- The end of a robot arm, to which customers bolt their tools.
- Datum: the tool face; plus is toward the arm. The face follows ISO 9409-1-50-4-M6: 63 mm spigot, 31.5 mm recess 6.2 mm deep, four M6 on a 50 mm circle, and a 6 mm dowel hole between two of them.
- Arm side: a core 57.96 mm across ends at +20. Four M5 screws come through it on a 44 mm circle, with a 4 mm dowel on the same circle.
- The arm's 90 mm collar starts at +37. An acrylic light ring, 84 to 90 mm across, fills +31 to +36.8, just short of the collar. Its lip, 84 to 86.9 mm across, reaches down to +29.
- Round the core lies a ring-shaped circuit board, 62 to 82 mm across, with three M3 screws on a 72 mm circle. Its converter must shed heat.
- A hand-guiding button with an 8 mm barrel sits in the side at +15. Its lead ends in a 4 × 2.8 × 5 mm plug and runs to the board.
- Load: 9 kg with the tool, and 55 N m of roll torque.
- 60 a year.

One turned piece of 6061-T6 is tool face, board housing and heat sink. Outside it is 90 mm across, flush with the collar.

From the arm's side it is a cup, 85 mm inside. The board lies over the floor at +22, so a gap pad can lead the converter's heat straight into the metal. A pocket 58 mm across and 2 mm deeper centres the arm's core. The rim is stepped for the light ring.

Under the pocket, outside the recess, 20 mm of metal holds two sets of threads that overlap in depth: M6 from the face and M5 from the core. Turning the M5 pattern by 22.5° leaves about 4 mm between them. Four M5 at 6.5 kN carry 4 × 6,500 × 0.15 × 0.022 = 86 N m by friction, against 55.

The button sits in an 8.1 mm blind hole from the side. A 7 mm hole from the cup's floor meets it and passes the plug. A set screw beside it, under the board, holds the barrel.

CAD program (build123d, mm):

```python
"""Tool flange. Its face is ISO 9409-1-50-4-M6.
z = 0 is where the arm's last joint is coupled; the tool face lies at z = -85, and plus is toward the arm."""

from build123d import *

DOWEL = (4, 10)             # pin between the arm's core and the flange: across, length
NECK, LIGHT, LIGHT_HIGH, FACE = 90, -48, 6, -85     # across; top and height of the light ring, and the tool face, from z = 0
CORE = 58
CORE_END = -65
CORE_SCREWS = (4, 5, 30, 44)
ISO_SPIGOT, ISO_RECESS, ISO_DEEP, ISO_CIRCLE = 63, 31.5, 6.2, 50    # ISO 9409-1-50-4-M6
LIGHT_BOARD = (62, 82, 72)  # bore, outside, screw circle
BUTTON_AT = (-70, -140)
FITTING = (8, 8.1)          # the button's barrel, and the hole that it is pushed into
BUTTON_WAY = (7, 33.5)      # passes the button's plug (JST SH, 4 x 2.8 x 5): across, and its radius from the axis
THREADS = {3: (0.5, 3.4, 5.5), 4: (0.7, 4.5, 7), 5: (0.8, 5.5, 8.5), 6: (1, 6.6, 10), 8: (1.25, 9, 13), 10: (1.5, 11, 16)}
FLIP = Rot(180, 0, 0)


def outline(*corners):
    """Half section of a turned piece, from corners (diameter, z) or (diameter, z, chamfer)."""
    spots, points = [Vector(c[0] / 2, 0, c[1]) for c in corners], []
    for k, (corner, spot) in enumerate(zip(corners, spots)):
        near = (spots[k - 1], spots[(k + 1) % len(spots)])
        points += [spot + (other - spot).normalized() * corner[2] for other in near] if len(corner) > 2 else [spot]
    return Face(Wire.make_polygon(points))


def bolt_circle(screws, z, start=None, flip=False):
    """Places of (count, thread, length, circle); each looks along +z, or along -z if flipped."""
    count, circle = screws[0], screws[-1]
    start = 180 / count if start is None else start
    return [Rot(0, 0, start + k * 360 / count) * Pos(circle / 2, 0, z) * (FLIP if flip else Pos()) for k in range(count)]


def on_round(across, z, angle):
    """A place on a round face, looking outward."""
    return Rot(0, 0, angle) * Pos(across / 2, 0, z) * Rot(0, 90, 0)


def hole(places, *corners):
    """Cuts a hole of this section at each place, down its z."""
    with Locations(*places):
        add(Solid.revolve(outline((0, corners[0][1]), *corners), 360, Axis.Z), mode=Mode.SUBTRACT)


def drilled(places, across, depth):
    hole(places, (across, 0), (across, -depth), (0, -depth))


def blind(places, across, depth):
    hole(places, (across, 0), (across, -depth), (0, -depth - 0.3 * across))


def tapped(places, thread, engaged):
    """A blind tapped hole for a screw that goes in so far."""
    pitch = THREADS[thread][0]
    core, depth = round(thread - pitch + 0.01, 1), engaged + 2 * pitch
    hole(places, (thread, 0), (thread, -depth), (core, -depth), (core, -depth - 2 * pitch), (0, -depth - 2 * pitch - 0.3 * core))


CUP = CORE_END + 2          # floor of the flange's cup
CORE_DOWEL = Rot(0, 0, 157.5) * Pos(CORE_SCREWS[3] / 2, 0, CORE_END)
HAND_BUTTON = on_round(NECK, *BUTTON_AT)
BUTTON_SCREW = Rot(0, 0, BUTTON_AT[1]) * Pos(NECK / 2 - 5, 0, CUP)      # a set screw under the board holds the button


def iso_screws(z, flip=False):
    return bolt_circle((4, ISO_CIRCLE), z, flip=flip)


def light_screws(z):
    return bolt_circle((3, LIGHT_BOARD[2]), z, 90)


top = LIGHT - LIGHT_HIGH
with BuildPart() as flange:
    revolve(outline((0, CORE_END), (CORE, CORE_END), (CORE, CUP, 0.5), (NECK - 5, CUP), (NECK - 5, top - 2.5), (NECK - 3, top - 2.5), (NECK - 3, top), (NECK, top),
                    (NECK, FACE + 6.5, 1.5), (ISO_SPIGOT - 0.02, FACE + 6.5), (ISO_SPIGOT - 0.02, FACE, 1), (ISO_RECESS, FACE, 1), (ISO_RECESS, FACE + ISO_DEEP),
                    (0, FACE + ISO_DEEP)), Axis.Z)
    tapped(iso_screws(FACE, True), 6, 10)
    blind([Pos(0, ISO_CIRCLE / 2, FACE) * FLIP], 6.01, ISO_DEEP + 0.8)
    tapped(bolt_circle(CORE_SCREWS, CORE_END, 22.5), CORE_SCREWS[1], 7)
    blind([CORE_DOWEL], DOWEL[0] - 0.01, DOWEL[1] / 2 + 1.5)
    tapped(light_screws(CUP), 3, 4.4)
    blind([HAND_BUTTON], FITTING[1], NECK / 2 - BUTTON_WAY[1] + 2)
    blind([Rot(0, 0, BUTTON_AT[1]) * Pos(BUTTON_WAY[1], 0, CUP)], BUTTON_WAY[0], CUP - BUTTON_AT[0])
    drilled([BUTTON_SCREW], 3, CUP - BUTTON_AT[0])

result = flange.part
```
